- Purpose: raise a 96-well plate by 15 mm, so that low plates suit a clamp made for tall ones. Up to three are stacked.
- Below: a nest of 128.36 x 86.08 mm with R1.5 corners, 5 mm deep in the rack and 3 mm deep elsewhere. Its surround is wider than the nest.
- Above: a plate of 127.76 x 85.48 mm, standing on its skirt, or another of these.
- Round the top: an elution collar, which goes over a collection plate in the nest and stands on the rim under the same load. Its socket is 132.76 x 90.48 mm with R3.7 corners, 3 mm deep.
- Through the middle: a collection plate's body, up to 125.2 x 82.9 mm, must be able to rise into the skirt above.
- Load: 3,920 N straight down, carried all round.
- Handled daily, wiped with solvents.
- 900 a year.

A foot that fits every nest and a nest like the ones below make the part stack on itself. The foot is 128.16 x 85.88 mm, 0.2 mm smaller than the nest. At 5.5 mm high it reaches the floor of the 5 mm nest before the wider body touches the surround.

The nest on top is 3 mm deep, with a 2 mm rim and a 1.5 mm lead-in, so a plate drops in by hand. Outside, the rim is 132.36 x 90.08 mm, 0.4 mm smaller than the collar's socket. The nest's floor is 15 mm above the foot. The window is 125.8 x 83.5 mm: it passes the largest body and leaves a ledge of about 1 mm for the skirt.

The thinnest section that a plate loads is the foot, a ring of some 500 mm². Under 3,920 N it carries 8 MPa. The collar stands on the 0.5 mm that the lead-in leaves of the rim's top, some 220 mm², which then carries 18 MPa. Both are nothing for 6061-T6, but a wall of 1.2 mm in a soft plastic would soon be bruised by handling. It is milled from plate in two set-ups and anodised.

The model, in CadQuery:

```python
"""Plate riser. Stands in the rack, in any 3 mm nest or on its like."""

import cadquery as cq

PLATE_L = 127.76
PLATE_W = 85.48
PLATE_R = 3.2
NEST_PLAY, NEST_R, NEST_LEAD = 0.6, 1.5, 1.5  # a nest takes corners down to the standard's R1.58
NEST_WINDOW = (125.8, 83.5, 2.2)  # passes the largest body of ANSI/SLAS 3, 125.2 x 82.9, and leaves a ledge of 1 for the skirt above
RIM_W = 2
RIM_H = 3
RISER_H = 15
RISER_FOOT = 5.5
RISER_PLAY = 0.2


def centred(length, width, radius, bottom, height):
    """A block with round corners, standing at the height bottom."""
    return (
        cq.Workplane("XY", origin=(0, 0, bottom))
        .rect(length, width)
        .extrude(height)
        .edges("|Z")
        .fillet(radius)
    )


def footprint(play, radius, bottom, height):
    """The ANSI/SLAS 1 footprint, this much longer and wider."""
    return centred(PLATE_L + play, PLATE_W + play, radius, bottom, height)


def nest(top, depth):
    """A pocket for a plate's skirt, with a lead-in all round."""
    mouth = (
        footprint(NEST_PLAY + 2 * NEST_LEAD, NEST_R + NEST_LEAD, top - NEST_LEAD, depth)
        .faces("<Z")
        .edges()
        .chamfer(NEST_LEAD)
    )
    return footprint(NEST_PLAY, NEST_R, top - depth, depth).union(mouth)


def nest_window(height):
    """Lets the body of a collection plate rise into the skirt of the plate above."""
    length, width, radius = NEST_WINDOW
    return centred(length, width, radius, 0, height)


def stacking_block(height):
    """A body on a foot that fits every nest."""
    foot = footprint(NEST_PLAY - RISER_PLAY, PLATE_R, 0, RISER_FOOT)
    body = footprint(NEST_PLAY + 2 * RIM_W, NEST_R + RIM_W, RISER_FOOT, height - RISER_FOOT)
    return foot.union(body)


result = (
    stacking_block(RISER_H + RIM_H)
    .cut(nest(RISER_H + RIM_H, RIM_H))
    .cut(nest_window(RISER_H))
)
```
